Two 28 × 8 mm bearings, each in a 0.5 mm tolerance ring, must be held at the wall of a robotic mower's tub, at 122.5 to 130.5 and 148 to 156 mm from the mower's middle. They carry 163 N and 373 N from a shock on the wheel. The tub's wall runs from 124.5 to 129, with a 33.3 mm hole and four 4.5 mm holes on a 21.5 mm radius at 45°; M4 × 25 screws pass through into the gearbox behind, which has a 33.2 mm recess from 124.5 back to 120.5. A 54 mm gasket, 1.5 mm thick, lies on the wall and should be squeezed to 1.15; its window is 33 mm square with 8 mm corners, turned by 45°. A 30 × 5 mm shaft seal closes the outer end. The wheel turns with its face at 151 and a 41 mm recess down to 163. Mud and rain reach it; 100,000 a year.

Glass-filled PA6 holds the bearings stiffly and moulds in one piece. Both bearing seats are 29 mm across for the tolerance rings, which take up moulding scatter. The bore narrows to about 26 mm between them, so each bearing has a shoulder, and the mould's two cores meet at the outer one.

A 33 mm spigot passes through the tub's hole and 2 mm into the gearbox's recess, which centres the housing on the gearbox. Four stubs pass through the corners of the gasket's window and touch the wall. They set the gasket's gap at 1.15 mm and let the screws clamp solid plastic.

The 55 mm end ring is 7 mm thick at the screws and sinks their heads 4.5 mm, clear of the wheel. Behind it the body is cored out between screw bosses and ribs, to walls of 2 to 4 mm. Left solid, the ring's rim would be 6 × 7 mm, and would sink and hold voids: it is cut back from behind to 3 mm between the screws, and the four outer ribs run on to meet it. An 11.6 mm collar keeps 2 mm of wall round each screw head, where the boss alone would leave 1.1 mm. Where the stubs and the webs beside the screws join the bore, about 6 mm remains; the first mouldings must be cut open there to look for voids. The nose ends at 162, 1 mm short of the floor of the wheel's recess, and holds the seal.

The part in CadQuery (millimetres):

```python
"""Axle housing. Carries two 6001 bearings and the shaft seal; z is the distance from the mower's middle."""

import math
import cadquery as cq

SEAT_RING = 0.5                             # height of the tolerance rings round the bearings
PAD_OUT = 129
GASKET_GAP = 1.15
SPIGOT_X, SPIGOT_D = 122.5, 33
RING_X, RING_W, RING_D = 140, 7, 55         # end ring of the axle housing; between the screws only its outer 3 mm
NOSE_X, OUTER_BEARING_X = 162, 148
DRIVE_SCREW_R, DRIVE_SEAT_X = 21.5, 142.5
COLLAR_X = OUTER_BEARING_X + 8


def tan(degrees):
    return math.tan(math.radians(degrees))


def polar(r, degrees):
    return r * math.cos(math.radians(degrees)), r * math.sin(math.radians(degrees))


def turned(corners):
    """A round piece from its half section (radius, z)."""
    return cq.Workplane("XZ").polyline(corners).close().revolve(360, (0, 0, 0), (0, 1, 0))


def peg(x, y, z0, z1, d, draft=1):
    """A round boss or core pin from its root z0 to its tip z1, d across at the tip."""
    h = abs(z1 - z0)
    return cq.Solid.makeCone(d / 2 + h * tan(draft), d / 2, h, cq.Vector(x, y, z0), cq.Vector(0, 0, z1 - z0))


def rib(r0, r1, z0, z1, t, draft=0.6):
    """A radial rib from r0 to r1 along x, from its root z0 to its edge z1, t thick at the edge."""
    grow = 2 * abs(z1 - z0) * tan(draft)
    return (
        cq.Workplane("XY", origin=((r0 + r1) / 2, 0, z0))
        .rect(r1 - r0 + grow, t + grow)
        .workplane(offset=z1 - z0)
        .rect(r1 - r0, t)
        .loft(ruled=True)
    )


def star(shape, count, start=0):
    return [shape.rotate((0, 0, 0), (0, 0, 1), start + 360 * k / count) for k in range(count)]


face, outer, seat = PAD_OUT + GASKET_GAP, RING_X + RING_W, 28 / 2 + SEAT_RING
screws = [polar(DRIVE_SCREW_R, a) for a in range(45, 360, 90)]

housing = turned([
    (seat + 0.4, SPIGOT_X), (SPIGOT_D / 2 - 0.5, SPIGOT_X), (SPIGOT_D / 2, SPIGOT_X + 0.5), (SPIGOT_D / 2, face),
    (24.2, face), (24.5, RING_X + 4), (RING_D / 2, RING_X + 4), (RING_D / 2 - 0.2, outer),
    (17.7, outer), (17.3, NOSE_X), (15.4, NOSE_X), (15.04, NOSE_X - 0.6),
    (14.96, COLLAR_X + 0.5), (seat + 0.3, COLLAR_X + 0.5), (seat, COLLAR_X - 0.5),
    (seat, OUTER_BEARING_X), (12.9, OUTER_BEARING_X), (13.1, SPIGOT_X + 8), (seat, SPIGOT_X + 8), (seat, SPIGOT_X + 0.4),
])
housing = housing.cut(turned([(SPIGOT_D / 2, face), (22, face), (21.6, RING_X + 4), (SPIGOT_D / 2 + 0.3, RING_X + 4)]))

# each screw has a boss, and a wider collar round its head
for x, y in screws:
    housing = housing.union(peg(x, y, RING_X + 5, face, 9.4)).union(peg(x, y, RING_X + 5, RING_X, 11.6))

ribs = (
    star(rib(23, 26, RING_X + 5, face, 2.2), 4)
    + star(rib(15.5, 20, RING_X + 5, face, 8), 4, 45)
    + star(rib(16.2, 19.2, RING_X + 5, PAD_OUT, 5), 4)  # bear on the tub, so that the screws clamp solidly
)
for r in ribs:
    housing = housing.union(r)

for x, y in screws:
    housing = housing.cut(peg(x, y, outer, face - 1, 4.2, 0.55)).cut(peg(x, y, outer + 1, DRIVE_SEAT_X, 7.6))

result = housing
```
